Encloses the rotary valve of a power steering gear. h runs up the shaft's axis; x and y lie across it.
- Sits on a flange at h 44 with a 42 mm bore. Its spigot ends at h 40.2 and clamps a shim. M8 screws at (25, 27) and (-25, -27).
- Holds a 28 x 38 x 7 seal from h 40.2, a 20 x 32 x 7 bearing from h 100, and a 20 x 32 x 7 seal above it.
- A valve sleeve with rings for a 38 mm bore turns between h 48.5 and 92. Its grooves lie at h 64, 74 and 84.
- Hoses arrive from +x: 11 mm inlet to h 74, 12 mm return from above the sleeve, 26 mm apart, M6 screw midway.
- h 64 and 84 each feed an M12 x 1 line port facing -y.
- 100 bar, transmission fluid, road salt.
- Yearly need 100,000. Our pressure dies take no wall over 7 mm.

The port bosses and block are far thicker than 7 mm, so I cast this in a gravity die, in A356 aged to T6. It parts at y = 0, and the bosses are drafted and blended into the body.

All the main bores step down from the foot: 38 mm for sleeve and lower seal, 32 mm for bearing and upper seal, then a 28 mm lip. One chucking keeps them in line, and the lip holds the upper seal against the oil. The body is about 52 mm across, so the wall round the valve is about 7 mm and sees some 33 MPa at 100 bar.

The hose ports sit at h 66.5 and 92.5. The inlet's passage is therefore drilled 15° upwards to reach the middle groove, while the return runs straight in at h 94, above the sleeve.

Two ears, 8 mm thick, take the flange screws on spot-faced seats. An 8 mm peg is cast on the side away from the hoses.

The model, in CadQuery:

```python
"""Valve housing."""

import math
import cadquery as cq

DRAFT = 2
BLOCK_TAP = (6, 1, 13, 15)
BOSS_D = 20
JOINT_H = 44
EAR = (25, 27)
EAR_R = 10
BALL_H, BALL = 27, (20, 42, 12)  # bearing 6004
BALL_TOP, SHIM = BALL_H + BALL[2], (30, 42, 1.2)  # the shim is chosen from 1.1 to 1.3 so that the valve housing's spigot nips the outer ring
VALVE_TOP, VALVE_FLANGE, SCREW_HOLE, SCREW_SEAT = 116, 52, 9, 17.5
VALVE_BODY, VALVE_FOOT = [(52.4, JOINT_H), (51, VALVE_TOP)], [(56.5, JOINT_H), (55.5, VALVE_FLANGE + 3), (50, 66)]
VALVE_BORE, VALVE_ROOF, SPIGOT_D = 38, 97.5, BALL[1] - 0.04
NECK_H, NECK = 100, (20, 32, 7)  # bearing 6804
LIP_D = 28
LIP_H = NECK_H + 2 * NECK[2]
LOW_SEAL_H = BALL_TOP + SHIM[2]
VALVE_BORES = [(VALVE_BORE + 1, LOW_SEAL_H), (VALVE_BORE, LOW_SEAL_H + 1.5), (VALVE_BORE, VALVE_ROOF), (NECK[1] + 1, VALVE_ROOF), (NECK[1] - 0.02, VALVE_ROOF + 1.5),
               (NECK[1] - 0.02, LIP_H), (LIP_D, LIP_H), (LIP_D, VALVE_TOP)]
FEED_H, GROOVE_PITCH = 74, 10
LINE_PORTS, LINE_FACE = [(12, FEED_H + GROOVE_PITCH), (-5, FEED_H - GROOVE_PITCH)], 38
BLOCK_FACE, BLOCK_Y, BLOCK_H = 46, (-20, 3), (57, 101.5)
BLOCK_SCREW_H, PEG_H, PEG_TIP, PEG_D, BLEND = 79.5, 98, 35, 8, 3.5
HOSE_Y, HOSE_PITCH, HOSE_DEPTH, HOSE_LEAD = -8, 13, 11, (0.8, 0.7)  # pipes of 10 pass the screw's head
HOSE_PORTS = [(11, BLOCK_SCREW_H - HOSE_PITCH), (12, BLOCK_SCREW_H + HOSE_PITCH)]  # inlet and outlet: bore, h
HOSE_PASSAGES = [(5, 69, 15), (6, 94, 0)]  # from each port's floor: bore, h, slant; the inlet's rises to the sleeve's middle groove
PASSAGE_L = 23
NUT_THREAD = 12
NUT_PITCH = 1
PORT_TAP = 11.5
PORT_DEPTH = 13
PORT_MOUTH = 13
PASSAGE_D = 4
VALVE_PASSAGE = 27
POINT = math.tan(math.radians(31)) / 2  # depth of a 118 degree drill point for each mm of diameter
RACK_AXIS = cq.Location(cq.Plane.named("YZ"))
VALVE_PORTS = [cq.Location((u, -LINE_FACE, h), (1, 0, 0), 90) for u, h in LINE_PORTS]
PASSAGES = [(d, cq.Location((BLOCK_FACE - HOSE_DEPTH, HOSE_Y, h), (0, 1, 0), 90 + slant)) for d, h, slant in HOSE_PASSAGES]
SCREW_PLACES = [EAR, (-EAR[0], -EAR[1])]
SLOPE = math.tan(math.radians(DRAFT))


def turned(profile, place=cq.Location()):
    """A profile turned about the z axis of place, closed to the axis."""
    points = [(0, profile[0][1]), *profile, (0, profile[-1][1])]
    outline = list(dict.fromkeys((d / 2, z) for d, z in points))
    body = cq.Workplane("XZ").polyline(outline).close().revolve(360, (0, 0, 0), (0, 1, 0))
    return cq.Workplane(obj=body.val().moved(place))


def tapped(place, thread, pitch, depth, drilled):
    """A blind tapped hole under the face at place."""
    core = thread - pitch
    return turned([(thread, 1), (thread, -depth), (core, -depth), (core, -drilled), (0, -drilled - core * POINT)], place)


def rod(d, start, end, place=cq.Location()):
    return turned([(d, start), (d, end)], place)


def flange_ear(side):
    """One ear of the flange, run on to the parting of the die at y = 0."""
    edge, tip = side * (EAR[0] + EAR_R), side * (EAR[1] + EAR_R)
    ear = (
        cq.Workplane("XY", origin=(0, 0, JOINT_H))
        .polyline([(0, 0), (edge + side * abs(tip) * SLOPE, 0), (edge, tip), (side * (EAR[0] - EAR_R), tip), (0, side * 18)])
        .close()
        .extrude(VALVE_FLANGE + 3 - JOINT_H)
        .edges("|Z and >Y" if side > 0 else "|Z and <Y")
        .fillet(EAR_R - 0.5)
    )
    return ear.intersect(drafted_slab(VALVE_FLANGE - 20, VALVE_FLANGE + 2.4))


def drafted_slab(bottom, top):
    """All between two levels, thinning to both sides of y = 0 so that it leaves the die."""
    return (
        cq.Workplane("YZ")
        .polyline([(0, top), (60, top - 60 * SLOPE), (60, bottom), (-60, bottom), (-60, top - 60 * SLOPE)])
        .close()
        .extrude(60, both=True)
    )


def line_port(place, passage):
    """M12 x 1 port with a 118 degree seat for the flare."""
    return [tapped(place, NUT_THREAD, NUT_PITCH, PORT_TAP, PORT_DEPTH), rod(PASSAGE_D, -passage, 0, place), turned([(PORT_MOUTH + 2, 1), (0, -PORT_MOUTH / 2)], place)]


def blended(body, boss):
    """The body with a boss joined to it, and a fillet along the line where they meet."""
    old = cq.Compound.makeCompound(body.edges().vals() + boss.edges().vals())
    joined = body.union(boss)
    seam = [e for e in joined.edges().vals() if cq.Vertex.makeVertex(*e.positionAt(0.5).toTuple()).distance(old) > 0.001]
    return joined.newObject(seam).fillet(BLEND)


def valve_body():
    """The outside of the valve housing. Its die parts at y = 0."""
    (front, back), (low, high) = BLOCK_Y, BLOCK_H
    block = (
        cq.Workplane("YZ", origin=(2, 0, 0))
        .polyline([(front, low + 0.7), (0, low), (back, low + 0.3), (back, high - 0.3), (0, high), (front, high - 0.7)])
        .close()
        .extrude(BLOCK_FACE - 2)
        .edges("|X and <Y")
        .fillet(9.5)
        .edges("|X and >Y")
        .fillet(2.5)
    )
    body = turned(VALVE_BODY, cq.Location((0, 0, 0), (0, 0, 1), 90)).edges(">Z").fillet(1)
    for boss in (block, *[turned([(BOSS_D + 0.5, -30), (BOSS_D - 1.5, -0.8), (BOSS_D - 3, 0)], place) for place in VALVE_PORTS]):
        body = blended(body, boss)
    body = body.union(turned([(PEG_D - 2, -PEG_TIP), (PEG_D, 1 - PEG_TIP), (PEG_D + 0.5, 0)], cq.Location((0, 0, PEG_H)) * RACK_AXIS))
    return body.union(turned(VALVE_FOOT)).union(flange_ear(1)).union(flange_ear(-1))


housing = valve_body()
housing = housing.union(turned([(SPIGOT_D - 0.6, LOW_SEAL_H), (SPIGOT_D, LOW_SEAL_H + 0.6), (SPIGOT_D, JOINT_H)]))
housing = housing.cut(turned(VALVE_BORES))
for x, y in SCREW_PLACES:
    housing = housing.cut(turned([(SCREW_HOLE, 0), (SCREW_HOLE, VALVE_FLANGE), (SCREW_SEAT, VALVE_FLANGE), (SCREW_SEAT, VALVE_TOP)], cq.Location((x, y, 0))))
for place in VALVE_PORTS:
    for tool in line_port(place, VALVE_PASSAGE):
        housing = housing.cut(tool)
for d, h in HOSE_PORTS:
    housing = housing.cut(turned([(d, -HOSE_DEPTH), (d, -HOSE_LEAD[1]), (d + HOSE_LEAD[0], 0)], cq.Location((BLOCK_FACE, HOSE_Y, h)) * RACK_AXIS))
for d, place in PASSAGES:
    housing = housing.cut(rod(d, -PASSAGE_L, 2, place))
housing = housing.cut(tapped(cq.Location((BLOCK_FACE, HOSE_Y, BLOCK_SCREW_H)) * RACK_AXIS, *BLOCK_TAP))

result = housing
```
